Without a counterweight, a meter's needle reads differently in an upright and a flat panel. This weight cancels that, and is set by hand on each meter.

- The needle side is heavier by 0.17 g mm.
- The weight goes on a flat tail, 1.1 x 0.2 mm, free from 3.4 to 7.5 mm from the axis.
- There is 1.8 mm of room above and below the tail's middle.
- Full-scale torque is 3.8 µNm; the setting should be good to 1 % of that.
- It must stay put and level while the fitter compares readings; lacquer then locks it.
- Non-magnetic. 50,000 a year.

A drilled slug of this size would be fiddly to make. A close coil of brass wire gives the bore for nothing, and its turns give the lacquer something to key into.

Six turns of 0.4 mm wire weigh 31 mg. Centred 5.6 mm from the axis, that is 0.17 g mm, as required. The coil is 2.9 mm long, so it can move about 0.4 mm outward or 0.7 inward.

The bore tapers from 1.15 mm to 1.10, and the tail's diagonal is 1.12. The wide end goes on first, and its 0.03 mm of play keeps the weight level. A plain 1.15 bore would not stay put: in an upright panel the tail slopes down by 50 degrees or more, which would take a friction coefficient of 1.2, and brass on aluminium has less than half of that. So the last two turns are under the diagonal, by 0.02 mm at the end, and spring on to the tail's edges and grip. The fitter holds the tail while sliding the weight, to spare the pivots. Moving it by 0.1 mm changes the balance by 0.03 µNm, just under 1 % of full scale. Outside it measures 1.95 mm, well within the room above and below.

The model, in CadQuery:

```python
"""Balance weight. Origin in the middle of the coil, z outward along the tail."""

import cadquery as cq

WEIGHT_WIRE = 0.4
WEIGHT_BORE = 1.15  # at the wide end, which goes on first
WEIGHT_TAPER = 0.57  # degrees a side: narrows the bore to 1.10, to grip the tail
WEIGHT_PITCH = 0.42
WEIGHT_TURNS = 6
WEIGHT_R = (WEIGHT_BORE + WEIGHT_WIRE) / 2

length = WEIGHT_PITCH * WEIGHT_TURNS
coil = cq.Wire.makeHelix(
    WEIGHT_PITCH,
    length,
    WEIGHT_R,
    center=cq.Vector(0, 0, -length / 2),
    angle=-WEIGHT_TAPER,
)
weight = (
    cq.Workplane(
        cq.Plane(
            origin=(WEIGHT_R, 0, -length / 2),
            xDir=(1, 0, 0),
            normal=coil.tangentAt(0),
        )
    )
    .circle(WEIGHT_WIRE / 2)
    .sweep(coil, isFrenet=True)
)

result = weight
```
